Under a stair carrier each rubber track, 75 mm wide with nylon-faced teeth inside, slides along a fixed rail between its two wheels and must be kept from wandering when the machine turns. The track's teeth run 76 mm below the wheel axles and its outer back 90 mm below; the rail's steel support lies 68 mm below the axles, which are 495 mm and at least 496 mm from the rail's middle, and the wheel flanges have a radius of 83 mm. Side plates leave 88 mm of width, M5 nuts sit 15.5 mm outboard of the track's centre line at 122 and 365 mm either side of the middle, half of 1,215 kg rests on each track, and 600 rails a year are needed.

Nylon-faced teeth slide well on polyethylene, so the rail is HDPE, in the hard-wearing UHMW grade, sawn from a lipped profile. Its base is 8 mm thick, which fills the space between support and teeth.

Two lips, 5 mm thick, stand 76 mm apart and give the belt 0.5 mm of play on each side. They rise 9 mm above the running face and end 5 mm short of the belt's back, so they stay off the steps. The whole section is 86 mm wide.

At 890 mm the rail reaches as far as the wheels allow: its nearest corner is 84.4 mm from an axle, 1.4 mm clear of the flange. Both ends are cut to ramps of 30 degrees, so that the teeth ride on without catching. The four countersunk screws lie 1 mm below the running face, which leaves that depth for wear.

CAD program (FreeCAD, mm):

```python
"""Track skid, drawn upside down: z = 0 is its face on the steel support, and +z points down to the track. x = 0 is the rail's middle, y = 0 the track's centre line, and +y points outboard."""

import math
import FreeCAD as App
import Part
from FreeCAD import Vector

TRACK_Y = 310.5
TRACK_W = 75
WALL_OUT_Y = 266
LOWER_GUIDE = (40, 30, 2)
STRIP_T = 8
STRIP_RAMP = 30
STRIP_SINK = 1
STRIP_SCREWS = (-365, -122, 122, 365)
SKID_L, SKID_LIP, SKID_PLAY = 890, (5, 9), 0.5  # the lower run's strip reaches between the wheels' flanges, and its lips guide the belt
STRIP_SCREW_Y = WALL_OUT_Y + 1.5 * LOWER_GUIDE[0]
CLEARANCE = {3: 3.4, 4: 4.5, 5: 5.5, 6: 6.6, 8: 9, 10: 11, 12: 13, 14: 15}
SUNK_HEAD = 2.24  # ISO 10642, times the thread


SKID_IN = TRACK_W / 2 + SKID_PLAY
SKID_HALF = [(SKID_IN + SKID_LIP[0], 0), (SKID_IN + SKID_LIP[0], STRIP_T + SKID_LIP[1]), (SKID_IN, STRIP_T + SKID_LIP[1]), (SKID_IN, STRIP_T)]
SKID_SECTION = SKID_HALF + [(-y, z) for y, z in SKID_HALF[::-1]]

corners = [Vector(-SKID_L / 2, y, z) for y, z in SKID_SECTION]
piece = Part.Face(Part.makePolygon(corners + corners[:1])).extrude(Vector(SKID_L, 0, 0))

# both ends ramp up from the support's face
top = 2 * (STRIP_T + SKID_LIP[1])
run = top / math.tan(math.radians(STRIP_RAMP))
side = [
    Vector(-SKID_L / 2, -TRACK_W, 0),
    Vector(SKID_L / 2, -TRACK_W, 0),
    Vector(SKID_L / 2 - run, -TRACK_W, top),
    Vector(-SKID_L / 2 + run, -TRACK_W, top),
]
piece = piece.common(Part.Face(Part.makePolygon(side + side[:1])).extrude(Vector(0, 2 * TRACK_W, 0)))

# countersunk screw holes, 90 degrees
hole_r = CLEARANCE[5] / 2
sink_r = 5 * SUNK_HEAD / 2 + STRIP_SINK
sink_depth = sink_r - hole_r
for x in STRIP_SCREWS:
    y = STRIP_SCREW_Y - TRACK_Y
    piece = piece.cut(Part.makeCylinder(hole_r, STRIP_T + 2, Vector(x, y, -1)))
    piece = piece.cut(Part.makeCone(hole_r, sink_r, sink_depth, Vector(x, y, STRIP_T - sink_depth)))

result = piece.removeSplitter()
Part.show(result)
```
